This hook lets a buyer hang a dragonfly, or a whole tier, on a mobile by hand.

- Above: hangs in a ring of 1.5 mm wire, 6.5 mm inside.
- Below: enters the 1.6 mm top hole of a 3.2 mm chain bead and is fixed there. It may go no deeper than the bead's centre, because a pin's head sits below that. The joint needs the first 3 mm above the bead's centre.
- The ring's bearing point and the bead lie on one plumb line.
- Carries up to 1.9 N of weight and a 20 N tug.
- Goes on without tools, yet stays on through a 3 mm upward jolt.
- Outdoors under a roof; 60,000 a year.

The bead's hole takes 1.5 mm wire with 0.1 mm to spare for braze, so that is the wire, in S355, bent on a wire former.

The stem is straight for 5 mm: 3 mm for the joint and 2 mm free. The wire then leans out 25° and curls back over through 230° at 3.3 mm radius. The lean puts the centre of the curl exactly over the stem, so the chain hangs plumb.

The tip reaches down past the ring's wire. The hook must rise about 4 mm before it comes free, while the mouth stays about 4.2 mm wide for easy hooking.

The curl is the weakest place. Bending is 21.9 × 3.3 / 0.331 = 218 MPa, and the tight curve and direct pull bring it to about 280 MPa. Yield is 355 MPa.

The model, in FreeCAD:

```python
"""Chain hook."""

import FreeCAD as App
import Part
from FreeCAD import Vector
from math import cos, radians, sin

WIRE = 1.5
CLAW_R, CLAW_LEAN, CLAW_NECK_R = 3.3, 25, 2
CLAW_LEG = ((CLAW_R + CLAW_NECK_R) * cos(radians(CLAW_LEAN)) - CLAW_NECK_R) / sin(radians(CLAW_LEAN))
SHANK = 5

lean = radians(CLAW_LEAN)
neck_top = SHANK + CLAW_NECK_R * sin(lean)
leg_top = neck_top + CLAW_LEG * cos(lean)
claw_z = leg_top + CLAW_R * sin(lean)  # centre of the claw, above the shank

# The centre line, in the XZ plane, from the origin upward.
foot = Vector(0, 0, 0)
neck_start = Vector(0, 0, SHANK)
neck_mid = Vector(CLAW_NECK_R * (1 - cos(lean / 2)), 0, SHANK + CLAW_NECK_R * sin(lean / 2))
neck_end = Vector(CLAW_NECK_R * (1 - cos(lean)), 0, neck_top)
claw_start = Vector(CLAW_R * cos(lean), 0, leg_top)
claw_mid = Vector(0, 0, claw_z + CLAW_R)
claw_end = Vector(-CLAW_R * cos(lean), 0, leg_top)
line = Part.Wire([
    Part.LineSegment(foot, neck_start).toShape(),
    Part.Arc(neck_start, neck_mid, neck_end).toShape(),
    Part.LineSegment(neck_end, claw_start).toShape(),
    Part.Arc(claw_start, claw_mid, claw_end).toShape(),
])

profile = Part.Wire(Part.makeCircle(WIRE / 2))
result = line.makePipeShell([profile], True, False)
Part.show(result)
```
